When it isn't folding a flap, a swinging arm rests level, sticking out past the end of its beam. A hood covers it from above and from the sides. You are designing the hood's side, used left and right.

Positions are (x, z) from the arm's pivot, x towards the arm's tip. At rest the arm's tip is at (323, -57), its outermost point at x 326 and its top at z 68. It swings downward. The beam's walls, 90 mm apart outside, end at x 134 and hide the arm up to there. Each has M6 clearance holes at (55, 82) and (78, 120).

A 90 mm wide roof of 2 mm mild steel joins both sides. It runs from (42, 134) over (155, 159) down to (427, 7), then to (427, -40).

Box flaps pass below, the tallest at z -84. Expect only a hand's push. 120 a year.

Only a hand loads it, so 2 mm S235 is enough, the same as the roof it is welded to. It stays flat and is laser-cut. With no bends or countersinks, one blank turned over makes the other side.

The upper edge follows the roof's line, so the weld runs along a full edge. The lower edge slopes from 41 mm above the pivot, where the beam still hides the arm, down to z -62 near the tip. That is 5 mm below the arm's lowest point at rest, so the arm is hidden from the side, and the lowest edge, at z -64 by the nose, is 20 mm above the tallest passing flaps. The bottom is open for the arm to swing out.

The nose reaches x 428, to meet the roof's front. All but one of the corners are rounded, by 20 to 35 mm at the free end and 5 mm at the rear.

Two 6.6 mm holes match the beam's.

The model, in build123d:

```python
"""Hood cheek, drawn flat: the sketch's x and y are the brief's x and z, with the arm's pivot at (1479, 332)."""

from math import acos, sin, tan
from build123d import *

HOOD_OUTLINE, HOOD_T, HOOD_SCREWS = [(1521, 467), (1634, 493, 30), (1907, 340, 35), (1907, 268, 22), (1762, 270, 20), (1521, 373, 5)], 2, [(1534, 414),
    (1557, 452)]
X, Y, Z = Vector(1, 0, 0), Vector(0, 1, 0), Vector(0, 0, 1)
AXES = {"x": X, "y": Y, "z": Z}


def outline(corners):
    """A sketch through corners (u, v) or (u, v, radius)."""
    points, runs = [Vector(c[0], c[1]) for c in corners], []
    for k, corner in enumerate(corners):
        here = points[k]
        back, on = (points[k - 1] - here).normalized(), (points[(k + 1) % len(points)] - here).normalized()
        if len(corner) > 2 and corner[2]:
            half = acos(back.dot(on)) / 2
            reach = corner[2] / tan(half)
            runs.append((here + back * reach, here + (back + on).normalized() * corner[2] * (1 / sin(half) - 1), here + on * reach))
        else:
            runs.append((here,))
    with BuildSketch() as sketch:
        with BuildLine():
            for run, after in zip(runs, runs[1:] + runs[:1]):
                if len(run) == 3:
                    ThreePointArc(*run)
                if (run[-1] - after[0]).length > 1e-6:
                    Line(run[-1], after[0])
        make_face()
    return sketch.sketch


def circles(d, points=((0, 0),)):
    with BuildSketch() as sketch:
        with Locations(*[tuple(p) for p in points]):
            Circle(d / 2)
    return sketch.sketch


def pad(axis, sketch, start, stop, mode=Mode.ADD):
    """Extrudes a sketch along an axis. Its (u, v) are (y, z) along x, (x, z) along y and (x, y) along z."""
    plane = {"x": Plane.YZ.offset(start), "y": Plane.XZ.offset(-start), "z": Plane.XY.offset(start)}[axis]
    extrude(sketch.moved(plane.location), amount=stop - start, dir=AXES[axis], mode=mode)


def pocket(axis, sketch, start, stop):
    pad(axis, sketch, start, stop, Mode.SUBTRACT)


def holes(axis, d, points=((0, 0),), start=-3000, stop=3000):
    """Holes, right through unless they are given ends. Those of 3, 4, 5, 6, 8, 10, 12 or 20 that take a screw are tapped."""
    pocket(axis, circles(d, points), start, stop)


with BuildPart() as cheek:
    pad("z", outline(HOOD_OUTLINE), 0, HOOD_T)
    holes("z", 6.6, HOOD_SCREWS)

result = cheek.part
```
